Seven cuvettes stand in a round carousel that users lift out, rinse and put back. It fits its hub in one position only. Two of these parts, standing on the top plate beside the first pocket, show by eye and touch where that pocket is and which way round the carousel goes. With 1,500 instruments a year, 3,000 are needed.

The top plate is 2 mm aluminium with reamed 3 mm holes, 9 mm either side of the first pocket's centre line and 30 mm out along it from the carousel's axis. The pocket's opening begins 36 mm from the axis. A spring sheet lies close under the plate, so nothing may stick out below. The closed lid passes 25 mm above the plate where the pegs go round, and 15 mm above the plate's front edge. Expect water, ethanol and wet fingers.

A plate 2 mm thick gives little to hold on to, so the peg is pressed in. Its foot is 3.02 mm in a 3 mm hole, 2 mm long and flush with the plate's underside, with a short chamfer to start it straight. Above it the body steps out to 5 mm. That shoulder sits on the plate, sets the height and steadies the peg when it is knocked.

It stands 13 mm above the plate, easy to feel between the cuvettes and 12 mm below the lid. The last 4 mm taper to 3.4 mm. The taper alone would leave the flat tip with a sharp edge, at about 101°, where fingers touch it, so that edge has a 0.5 mm radius, turned in the same chucking. At 5 mm across it stays well clear of the pocket's opening.

I turn it from 6 mm bar in 6061, complete in one chucking, and anodise it black. It then matches the plate's metal and stands up to water and ethanol.

The model, in CadQuery:

```python
"""Peg, foot down. z = 0 is the top plate's underside; the plate's upper face is at z = 2."""

import cadquery as cq

PRESS = 0.02  # the foot is turned so much over its 3 mm hole
DISC_T = 2
TIP_R = 0.5  # rounds the tip's edge, where fingers feel for the peg


def turned(profile):
    """Revolves a list of (diameter, z) about z."""
    points = [(0, profile[0][1]), *[(d / 2, z) for d, z in profile], (0, profile[-1][1])]
    return cq.Workplane("XZ").polyline(points).close().revolve(360, (0, 0, 0), (0, 1, 0))


PEG = [(2.7, 0), (3 + PRESS, 0.3), (3 + PRESS, DISC_T), (5, DISC_T), (5, 11), (3.4, 15)]

result = turned(PEG).faces(">Z").edges().fillet(TIP_R)
```
